- The door over a robot's battery, which also presents the charging contacts to the dock. A technician opens it with a screwdriver.
- Datum: the robot's centre line and the floor; x to the rear, z up.
- Opening: 112 mm wide, z = 86 to 190, corners of 10 mm, in a 3 mm wall that slopes inward by about 30 mm from bottom to top.
- Screws: M3 threads along x at y = ±38, z = 98.5, on tabs whose face is at x = 167.5.
- Battery: its rear face is at x = 143, 104 mm wide and from z = 109.5 to 181.5, with a pull loop that reaches out to x = 155 within y = ±22. It must be kept on its connector; 49 N in a 3 g knock.
- Dock face: flat, centred at x = 190, z = 124, leaning 11° from upright. It takes two contact plates on M3 studs at y = ±25, 24 mm apart in height, and a charging socket with an 8 mm thread between them, all centred 4 mm above the face's middle.
- 3,000 a year; must match the body around it.

The door has to continue a curved skin, carry a flat pad and reach in to the battery. One ABS moulding with a 3 mm wall does all of that, and 3,000 a year pays for the mould.

Four screws would slow a battery change. A 50 mm wide tongue hooks behind the wall at the top instead, so the door swings in and two screws hold it below. These sit in deep wells that reach from the skin to the tabs. A 0.4 mm seam runs all round.

Two hollow props reach inward to x = 146.5, high on the door. Each takes a push-in rubber bumper; with 4 mm of rubber they press the battery by about 0.5 mm, and share the 49 N knock. The dock pad grows out of the skin with its own sloped face, and has 3.9 mm holes for the studs and 9 mm for the socket.

The part in build123d (millimetres):

```python
"""Battery hatch. The dock pad and the skin round it: it hooks in at the top, two screws hold it below, and its two props keep the pack on its connector."""

import math
from functools import cache
from build123d import *

SHELL_WALL = 3
SEAM = 0.4
LAP_PLAY = 0.2
FLANGE_T = 1.8
PILOT_SMALL = 2.3
CLEAR_M3 = 3.4
SHELL_CORNER = SHELL_WALL / 2
TORSO = [(62, 192, 192, 2, 2), (79, 192, 192, 2, 2), (104, 189, 189, 2, 2), (125, 181, 181, 2.1, 2), (150, 171, 173, 2.4, 2), (190, 162, 168, 3.4, 2.05), (230, 167, 167, 4.1, 2.1), (275, 173, 167, 4.3, 2.15),
         (330, 176, 167, 4.3, 2.15), (400, 174, 166, 4.2, 2.15), (460, 169, 163, 3.6, 2.15), (505, 161, 157, 2.8, 2.1), (540, 150, 147, 2.3, 2.1), (570, 132, 133, 2.1, 2.05)]
HATCH_W, HATCH_Z, HATCH_TONGUE_W = 112, (86, 190), 50
HATCH_SEAT, HATCH_PROP, BUMPER_STEM = (167.5, 38, 98.5), (146.5, 40, 168), 4.8
PAD_W, PAD_Z, PAD_X, PAD_SLOPE = 104, (90, 158), 190, 11
PLATE_Y = 25
PLATE_RISE = 4
STUD_PITCH = 24
POST_X = 118
X = Vector(1, 0, 0)
PAD = Pos(PAD_X, 0, sum(PAD_Z) / 2) * Rot(0, 90 - PAD_SLOPE, 0) * Rot(0, 0, 90)


def rod(at, way, d, length, draft=0):
    """A round feature that starts d across and widens by its draft."""
    plane = Plane(origin=at, z_dir=way)
    if draft:
        return Solid.make_cone(d / 2, d / 2 + length * math.tan(math.radians(draft)), length, plane)
    return Solid.make_cylinder(d / 2, length, plane)


def pilot(at, way, d, depth):
    """A cored hole that narrows with depth; here it takes a bumper's stem."""
    return rod(at, way, d + 0.1, depth, -0.6)


def boss(at, way, d=6, length=30, hole=PILOT_SMALL):
    """A hollow boss, from its seat toward the wall that carries it."""
    return rod(at, way, d, length, 1) - pilot(at, way, hole, length)


def well(at, way, inset=0.0, d=14, length=110, draft=1.2):
    """A cup that sinks a screw from the skin to its seat; inset by the wall, it is the room for head and driver."""
    return rod(Vector(at) + way * inset, way, d - 2 * inset, length, draft)


def rounded(plane, width, height, radius, at=(0, 0)):
    with BuildSketch(plane) as sketch:
        with Locations(at):
            RectangleRounded(width, height, radius)
    return sketch.sketch


def evenly(rows, count):
    """Rows at even steps of their first column, on curves that never overshoot; each with its slopes."""
    rates = [[(v - u) / (b[0] - a[0]) for u, v in zip(a, b)] for a, b in zip(rows, rows[1:])]
    slopes = [rates[0], *([2 * p * q / (p + q) if p * q > 0 else 0 for p, q in zip(a, b)] for a, b in zip(rates, rates[1:])), rates[-1]]
    out = []
    for i in range(count):
        s = rows[0][0] + i * (rows[-1][0] - rows[0][0]) / (count - 1)
        k = max(j for j in range(len(rows) - 1) if rows[j][0] <= s)
        h = rows[k + 1][0] - rows[k][0]
        t = (s - rows[k][0]) / h
        out.append([(1 + 2 * t) * (1 - t) ** 2 * a + t * (1 - t) ** 2 * h * p + t * t * (3 - 2 * t) * b + t * t * (t - 1) * h * q for a, b, p, q in zip(rows[k], rows[k + 1], slopes[k], slopes[k + 1])])
    near = [(out[max(i - 1, 0)], out[min(i + 1, count - 1)]) for i in range(count)]
    return [(row, [(v - u) / (b[0] - a[0]) for u, v in zip(a, b)]) for row, (a, b) in zip(out, near)]


def torso_radius(depth, width, flank, chest, angle):
    r = width
    for _ in range(12):
        x, y = polar(r, angle)
        r /= (abs(x / depth) ** flank + abs(y / width) ** chest) ** (2 / (flank + chest))
    return r


@cache
def torso(inset, toward):
    """A little more than the half of the torso that faces the angle toward, inset under its skin."""
    wires = []
    for (z, depth, width, *flat), slope in evenly(TORSO, 30):
        depth, width = depth - inset * math.hypot(1, slope[1]), width - inset * math.hypot(1, slope[2])
        points = [Vector(*polar(torso_radius(depth, width, *flat, a), a), z) for a in range(toward - 100, toward + 101, 10)]
        wires.append(Wire([Edge.make_spline(points, parameters=list(range(len(points)))), Edge.make_line(points[-1], points[0])]))
    return Solid.make_loft(wires)


@cache
def dock_pad(inset):
    """The sloping pad at the rear that meets the charging dock."""
    with BuildPart() as pad:
        loft([rounded(Plane.YZ.offset(x), PAD_W - 2 * (inset + lean), PAD_Z[1] - PAD_Z[0] - 2 * (inset + lean), 8 - inset - lean, (0, sum(PAD_Z) / 2)) for x, lean in ((140, -1), (210, 1))])
        split(bisect_by=Plane(PAD).offset(-inset), keep=Keep.BOTTOM)
        if inset == SHELL_WALL:
            fillet(pad.faces().sort_by(Axis.X)[-1].edges(), SHELL_CORNER)
    return pad.part


HATCH_SEATS, HATCH_PROPS = ([(x, side * y, z) for side in (-1, 1)] for x, y, z in (HATCH_SEAT, HATCH_PROP))
STUDS = [(y, PLATE_RISE + side * STUD_PITCH / 2) for y in (-PLATE_Y, PLATE_Y) for side in (-1, 1)]


def hatch_prism(inset):
    with BuildPart() as prism:
        extrude(rounded(Plane.YZ.offset(POST_X - 5), HATCH_W - 2 * inset, HATCH_Z[1] - HATCH_Z[0] - 2 * inset, 10 - inset, (0, sum(HATCH_Z) / 2)), 90)
    return prism.part


def hatch_tongue(inset):
    """The outline of the tongue with which the hatch hooks behind the rear shell."""
    with BuildPart() as prism:
        extrude(rounded(Plane.YZ.offset(POST_X), HATCH_TONGUE_W - 2 * inset, 7 - 2 * inset, 1, (0, HATCH_Z[1])), 70)
    return prism.part


under = SHELL_WALL + LAP_PLAY
with BuildPart() as room:
    add(torso(SHELL_WALL, 0))
    add(dock_pad(SHELL_WALL))
    add([hatch_tongue(0) - torso(under + FLANGE_T, 0)] + [well(p, X, d=11) for p in HATCH_SEATS] + [boss(p, X, 8.5, hole=BUMPER_STEM) for p in HATCH_PROPS], mode=Mode.SUBTRACT)
with BuildPart() as hatch:
    add(torso(0, 0))
    add(dock_pad(0))
    fillet(hatch.edges(Select.NEW), SHELL_CORNER)
    add(hatch_prism(SEAM), mode=Mode.INTERSECT)
    add(hatch_tongue(0) & torso(under, 0))
    add(room.part, mode=Mode.SUBTRACT)
    add([well(p, X, 2, d=11) for p in HATCH_SEATS], mode=Mode.SUBTRACT)
    add([rod(p, X, CLEAR_M3 + 0.4, 3) for p in HATCH_SEATS], mode=Mode.SUBTRACT)
    add([rod((PAD * Pos(*at)).position - X * 8, X, d, 16) for at, d in [((0, PLATE_RISE), 9), *((stud, 3.9) for stud in STUDS)]], mode=Mode.SUBTRACT)  # jack and plate studs

result = hatch.part
```
